Design the backing that a march card leans on in a trombone lyre. It should look like a lyre, since the audience sees it.

Datum: the middle of the line between two pillars, on the face toward the player.

- Pillars: 2.5 mm spigots at 24 mm left and right, fixed from behind.
- Support: a 3.9 mm square upright on the player's side, ending 2 mm above the datum, with 2 mm rivets 1 and 12 mm below it.
- Two sprung fingers land with 2.4 N each on strips running from 20 mm out and 59 mm up to 25 mm out and 65 mm up.
- Thumb pads sit in front, 4 to 21 mm below the datum. The player's fingers need something behind them to pinch against.

Keep within 70 mm wide and 90 mm high, and as light as possible. Our press gives 40 tonnes. Rain and sweat; 5,000 a year.

Everything here meets one flat face, so a flat blank will do: 1 mm half-hard brass strip, pierced and blanked in one die, tumbled and silver-plated. About 565 mm of cut edge at 280 MPa needs some 16 tonnes.

The outline follows the contacts. A 6 mm radius horn stands behind each finger strip. The arms swell to 69.6 mm overall and run down past the pillar holes. A foot of 15 mm radius reaches behind the thumb pads, with a small drop below it around the lower rivet.

Two windows take out about 12.6 g. They leave a 7.4 mm centre bar, stepped to 10.4 mm at its top, and a 6.7 mm crossbar with a round crest. Corners are rounded to 0.5 mm for the die.

Holes are 0.1 mm over their spigots and rivets. The thin plate is the price of low weight: a hard pull on a horn will bend it.

The part in FreeCAD (millimetres):

```python
"""Back plate."""

from math import cos, radians, sin
import FreeCAD as App
import Part
from FreeCAD import Vector

RIVET_HOLE = 2.1
RIVET_ZS = (-12, -1)
PLATE_T, PLATE_CORNER = 1, 0.5
BAR_BOTTOM, BAR_TOP = 50.8, 57.5
HORN, HORN_R, HORN_ROOT = (24.3, 61.2), 6, 14.5
ARM = [(21, 56.5), (24.3, 41.5), (31.2, 27.5), (34.8, 13), (25.5, -3.6), (12, -7.2)]
WINDOW = [(15.2, 46), (18.5, 33.5), (22.7, 25.5), (24.9, 15.5), (14, 4.3), (5.3, 10)]
COLUMN_W, STEP_W, STEP_H = 7.4, 10.4, 1.8
ROUNDS = [(55.7, 6), (0.2, 15), (-12.8, 4.8)]  # crest, foot and drop: height, radius
PILLAR_Y = 24
SPIGOT_HOLE = 2.6


def on_horn(angle):
    return Vector(HORN[0] + HORN_R * cos(radians(angle)), HORN[1] + HORN_R * sin(radians(angle)))


def lines(*points):
    return Part.makePolygon([Vector(*point) for point in points]).Edges


def arc_chain(edge, points):
    """Arcs through the points, each tangent to the edge before."""
    arcs = []
    for point in points:
        start = edge.valueAt(edge.LastParameter)
        tangent = edge.tangentAt(edge.LastParameter)
        end = Vector(*point)
        length = (end - start).Length
        chord = (end - start) * (1 / length)
        middle = start + (tangent + chord) * (length / (2 * (1 + tangent.dot(chord))))
        edge = Part.Arc(start, middle, end).toShape()
        arcs.append(edge)
    return arcs


def extruded(edges):
    return Part.Face(Part.Wire(edges)).extrude(Vector(0, 0, PLATE_T))


def corners(body):
    """The edges through the plate at which its outline kinks."""
    def kinks(edge):
        a, b = [
            face.normalAt(*face.Surface.parameter(edge.CenterOfMass))
            for face in body.ancestorsOfType(edge, Part.Face)
        ]
        return a.cross(b).Length > 0.1
    through = [e for e in body.Edges if abs(e.tangentAt(e.FirstParameter).z) > 0.999]
    return [edge for edge in through if kinks(edge)]


# the plate is drawn flat on XY and stood up at the end

# half of the bar, with one arm
arm = lines((0, BAR_TOP), (ARM[0][0], BAR_TOP), ARM[0])
arm += arc_chain(arm[-1], ARM[1:])
arm += lines(ARM[-1], (0, ARM[-1][1]), (0, BAR_TOP))

# the horn runs from inside the arm, round its crown and down to the bar
horn = [Part.Arc(on_horn(225), on_horn(340), on_horn(100)).toShape()]
horn += arc_chain(horn[-1], [(HORN_ROOT, BAR_TOP)])
horn += lines((HORN_ROOT, BAR_TOP), on_horn(225))

half = extruded(arm).fuse(extruded(horn))
rounds = [Part.makeCylinder(radius, PLATE_T, Vector(0, z, 0)) for z, radius in ROUNDS]
plate = half.multiFuse([half.mirror(Vector(), Vector(1, 0, 0))] + rounds).removeSplitter()

window = lines((WINDOW[0][0], BAR_BOTTOM), WINDOW[0])
window += arc_chain(window[-1], WINDOW[1:])
window += lines(
    WINDOW[-1],
    (COLUMN_W / 2, WINDOW[-1][1]),
    (COLUMN_W / 2, BAR_BOTTOM - STEP_H),
    (STEP_W / 2, BAR_BOTTOM - STEP_H),
    (STEP_W / 2, BAR_BOTTOM),
    (WINDOW[0][0], BAR_BOTTOM),
)
window = extruded(window)
plate = plate.cut(window).cut(window.mirror(Vector(), Vector(1, 0, 0))).removeSplitter()

plate = plate.makeFillet(PLATE_CORNER, corners(plate))

spigot_holes = [
    Part.makeCylinder(SPIGOT_HOLE / 2, PLATE_T, Vector(y, 0, 0)) for y in (-PILLAR_Y, PILLAR_Y)
]
rivet_holes = [Part.makeCylinder(RIVET_HOLE / 2, PLATE_T, Vector(0, z, 0)) for z in RIVET_ZS]

result = plate.cut(spigot_holes + rivet_holes).removeSplitter()

# X to Y, Y to Z, Z to X
result.Placement = App.Placement(Vector(), App.Rotation(Vector(1, 1, 1), 120))
Part.show(result)
```
